The upper run of a crawler sprayer's rubber track passes over a small roller with two metal rims. Each rim is 82 mm in diameter and lies between 43 and 70 mm from the track's middle. We need the soft running surface for one rim.

The track must run at 94 mm diameter, because its length is worked out for that. Its inner lugs pass up to 40 mm from the middle, so nothing may stick out past the rim on that side. The track moves at up to 1.5 m/s. At peak drive torque it presses on the roller with 1.7 kN, shared by two rims. It should run quietly and put up with grit and water. There are four on each machine, 80 a year.

The rim and the running diameter leave a ring 6 mm thick, 82 mm inside and 94 mm outside. What remains open is the rubber, the width and how it is made.

Natural rubber resists tearing and grit well, and damps the knock as the track's lugs go by. I cut the ring from rubber tube. A moulded tyre could have a shaped edge, but 80 a year doesn't justify a mould for a plain ring.

The width is 24 mm on a 27 mm rim. Placed from 44 to 68 mm, it stops 1 mm short of the rim's inner edge and 2 mm short of the outer one. No rubber overhangs for a wandering lug to catch and peel. It is bonded to the rim over its full width, since 850 N of rolling load would make a loose ring creep round.

The model, in build123d:

```python
"""Top tyre. Its axis is z; its end on z = 0 lies 44 mm from the track's middle."""

import math
from build123d import *

TOP_R = 47
TYRE = 6


def outline(corners):
    """A closed sketch through corners (u, v) or (u, v, radius)."""
    points, ends, edges = [Vector(*c[:2]) for c in corners], [], []
    for k, (corner, p) in enumerate(zip(corners, points)):
        r = corner[2] if len(corner) > 2 else 0
        a, b = (points[k - 1] - p).normalized(), (points[(k + 1) % len(points)] - p).normalized()
        half = math.radians(a.get_angle(b)) / 2
        ends.append((p + a * r / math.tan(half), p + (a + b).normalized() * r * (1 / math.sin(half) - 1), p + b * r / math.tan(half)) if r else (p, None, p))
    for (start, middle, end), following in zip(ends, ends[1:] + ends[:1]):
        if middle is not None:
            edges.append(Edge.make_three_point_arc(start, middle, end))
        if (following[0] - end).length > 1e-6:
            edges.append(Edge.make_line(end, following[0]))
    return Face(Wire(edges))


def octagon_corners(u0, u1, v0, v1, cut, r=0):
    return [(u0 + cut, v0, r), (u1 - cut, v0, r), (u1, v0 + cut, r), (u1, v1 - cut, r), (u1 - cut, v1, r), (u0 + cut, v1, r), (u0, v1 - cut, r), (u0, v0 + cut, r)]


def turned(profile, plane=Plane.XY, mode=Mode.ADD):
    """Revolves corners (radius, height) about the plane's normal."""
    revolve(plane.location * (Plane.XZ * outline(profile)), Axis(plane.origin, plane.z_dir), mode=mode)


bore = 2 * (TOP_R - TYRE)
outside = 2 * TOP_R
height = 24
corner = 0

with BuildPart() as p:
    turned(octagon_corners(bore / 2, outside / 2, 0, height, corner) if corner else [(bore / 2, 0), (outside / 2, 0), (outside / 2, height), (bore / 2, height)])

result = p.part
```
